A robot arm's first joint turns about a vertical axis. This part holds that joint's fixed end and bolts it to a pedestal. Heights are from the joint's end face, positive upward.

- Joint: a 117.92 mm spigot from 0 to 15, with six M6 threads on a 100 mm circle, first at 15°, and a 6 mm dowel at 0°. Above it turn a neck of 126 mm, from 16, and a body of 138 mm, from 48.
- Pedestal: its top lies at most 30 mm below the datum. Four M8 threads on a 148 mm circle at 45°, and two 6 mm dowels 140 mm apart, at 90° and 270°, 6 mm proud. The foot is bolted down with the joint already in it.
- Two M12 × 1 panel sockets, 20° apart, with an earth screw and a cable clip inside. Their wires go up through the joint's middle.
- 277 N m of tilting or turning at worst.
- Wiped with disinfectant; 300 a year.

The body overhangs the bolts' heads, so the M8 bolts can't drop in from above. Four recesses 22 mm wide open to the side; a bolt goes in sideways, and its key passes the body by about 1.5 mm. They leave 3 mm of wall beside the neck.

The joint sits in a 118 mm socket on a 7 mm web and is screwed from below before the foot goes on the pedestal. The web is 25 mm above the pedestal at its top face, which leaves an 18 mm high room for sockets, earth screw and clip. The neck turns in a 128 mm well, 1 mm clear.

Tilting puts at most 277 / 0.148 = 1.9 kN on one M8 bolt, through 23 mm of solid foot. One dowel has a round hole and the other a slot that points at it, so their spacing needn't be exact.

At 300 a year, turning from 6061-T6 bar needs no mould. Recesses, holes and slot are milled. Tumbling breaks their edges, and anodising stands the wiping. The film insulates, so the earth screw's M4 thread and a 12 mm circle round it on the web's underside are masked and stay bare.

The model, in CadQuery:

```python
"""Foot. z = 0 is its underside, on the pedestal; the joint's end face lies at z = 25."""

import math
import cadquery as cq

GAP = 1  # between housings that turn on each other
SLIP = 0.04
LEAD_IN = 0.5
CLEARANCE = {3: 3.4, 4: 4.5, 5: 5.5, 6: 6.6, 8: 9}
POINT = 140  # drills
EDGE_BREAK = 0.3  # on cut edges that a hand meets

# the joint's drive
SOCKET, SPIGOT = 118, 15
CLOCK = 15  # first of the six axial screws
FACE_CIRCLE, FACE_THREAD = 100, 6  # axial screws into the flange
FACE_DOWEL = 6  # on the same circle
MOUTH = -32  # where the barrel's socket begins

NECK_D = 126  # the base housing's neck inside the foot
FOOT_D, FOOT_TOP, FOOT_H, FOOT_SKIRT = 162, 136, 72, 20
SKIRT_R = 30  # rounds the skirt into the cone above it
FOOT_CIRCLE, RECESS_Z, RECESS_W, RECESS_R = 148, 23, 22, 78
FOOT_ROOM, FOOT_WEB, FOOT_HOLE, DOWEL_CIRCLE, DOWEL = 116, 7, 70, 140, 6
DOWEL_DEPTH, DOWEL_SLOT = 8, 8  # the foot has a hole for one dowel, and a slot so long for the other
INLET_Z, INLET_ANGLES, EARTH_AT, CLAMP_AT = 10, (0, -20), (30, 30), (40, -14)  # supply and control socket

FOOT_SEAT = FOOT_H + GAP + MOUTH - GAP - SPIGOT
FOOT_CEILING = FOOT_SEAT - FOOT_WEB


def polar(radius, angle, z=0):
    return (radius * math.cos(math.radians(angle)), radius * math.sin(math.radians(angle)), z)


def rims(*places):
    """Picks the circular edges about Z that have one of these (diameter, z)."""
    def picked(edge):
        return edge.geomType() == "CIRCLE" and any(
            abs(edge.radius() - d / 2) < 1e-3 and edge.Center().sub(cq.Vector(0, 0, z)).Length < 1e-3
            for d, z in places
        )
    return picked


well = NECK_D + 2 * GAP
shoulder = FOOT_SEAT + SPIGOT
lean = math.atan2((FOOT_D - FOOT_TOP) / 2, FOOT_H - FOOT_SKIRT)  # of the cone, from upright
reach = SKIRT_R * math.tan(lean / 2)  # from the skirt's corner to the ends of its arc
foot = (
    cq.Workplane("XZ")
    .moveTo(FOOT_ROOM / 2, 0)
    .lineTo(FOOT_D / 2, 0)
    .lineTo(FOOT_D / 2, FOOT_SKIRT - reach)
    .radiusArc((FOOT_D / 2 - reach * math.sin(lean), FOOT_SKIRT + reach * math.cos(lean)), -SKIRT_R)
    .lineTo(FOOT_TOP / 2, FOOT_H)
    .lineTo(well / 2, FOOT_H)
    .lineTo(well / 2, shoulder)
    .lineTo(SOCKET / 2, shoulder)
    .lineTo(SOCKET / 2, FOOT_SEAT)
    .lineTo(FOOT_HOLE / 2, FOOT_SEAT)
    .lineTo(FOOT_HOLE / 2, FOOT_CEILING)
    .lineTo(FOOT_ROOM / 2, FOOT_CEILING)
    .close()
    .revolve(360, (0, 0, 0), (0, 1, 0))
)
foot = foot.edges().filter(rims((FOOT_HOLE, FOOT_CEILING))).fillet(3)
foot = foot.edges().filter(rims((FOOT_D, 0), (SOCKET, shoulder), (FOOT_HOLE, FOOT_SEAT))).chamfer(1)
foot = foot.edges().filter(rims((FOOT_ROOM, 0), (well, FOOT_H))).chamfer(LEAD_IN)
foot = foot.edges().filter(rims((FOOT_TOP, FOOT_H))).chamfer(EDGE_BREAK)

# screws into the pedestal, and the recesses for their heads
recesses = (
    cq.Workplane("XY", origin=(0, 0, RECESS_Z))
    .polarArray(RECESS_R + RECESS_W / 2, 45, 360, 4)
    .slot2D(2 * RECESS_W, RECESS_W)
    .extrude(FOOT_H)
)
screws = (
    cq.Workplane("XY")
    .polarArray(FOOT_CIRCLE / 2, 45, 360, 4)
    .circle(CLEARANCE[8] / 2)
    .extrude(RECESS_Z + 1)
)
foot = foot.cut(recesses).cut(screws)

# The slot points at the dowel hole: the second dowel only clocks the foot, whatever their distance.
slot = (
    cq.Workplane("XY")
    .center(0, -DOWEL_CIRCLE / 2)
    .slot2D(DOWEL_SLOT, DOWEL + SLIP, 90)
    .extrude(DOWEL_DEPTH)
)
dowel_hole = (
    cq.Workplane("XZ", origin=(0, DOWEL_CIRCLE / 2, 0))
    .polyline([
        (0, 0),
        (DOWEL / 2, 0),
        (DOWEL / 2, DOWEL_DEPTH),
        (0, DOWEL_DEPTH + DOWEL / 2 / math.tan(math.radians(POINT / 2))),
    ])
    .close()
    .revolve(360, (0, 0, 0), (0, 1, 0))
)
foot = foot.cut(slot).cut(dowel_hole)

# through the web: the flange's screws and dowel, and the M4 threads for earth and clamp
web = cq.Workplane("XY", origin=(0, 0, FOOT_CEILING))
foot = (
    foot
    .cut(web.polarArray(FACE_CIRCLE / 2, CLOCK, 360, 6).circle(CLEARANCE[FACE_THREAD] / 2).extrude(FOOT_WEB + 1))
    .cut(web.pushPoints([(FACE_CIRCLE / 2, 0)]).circle(FACE_DOWEL / 2).extrude(FOOT_WEB + 1))
    .cut(web.pushPoints([EARTH_AT, CLAMP_AT]).circle(4 / 2).extrude(FOOT_WEB + 1))
)

# M12 x 1 inlets, tapped 12 deep
for angle in INLET_ANGLES:
    inlet = cq.Workplane(cq.Plane(origin=polar(FOOT_D / 2, angle, INLET_Z), xDir=(0, 0, 1), normal=polar(-1, angle)))
    foot = (
        foot
        .cut(inlet.circle(12 / 2).extrude(12))
        .cut(inlet.circle(11 / 2).extrude((FOOT_D - FOOT_ROOM) / 2 + 1))
    )

result = foot
```
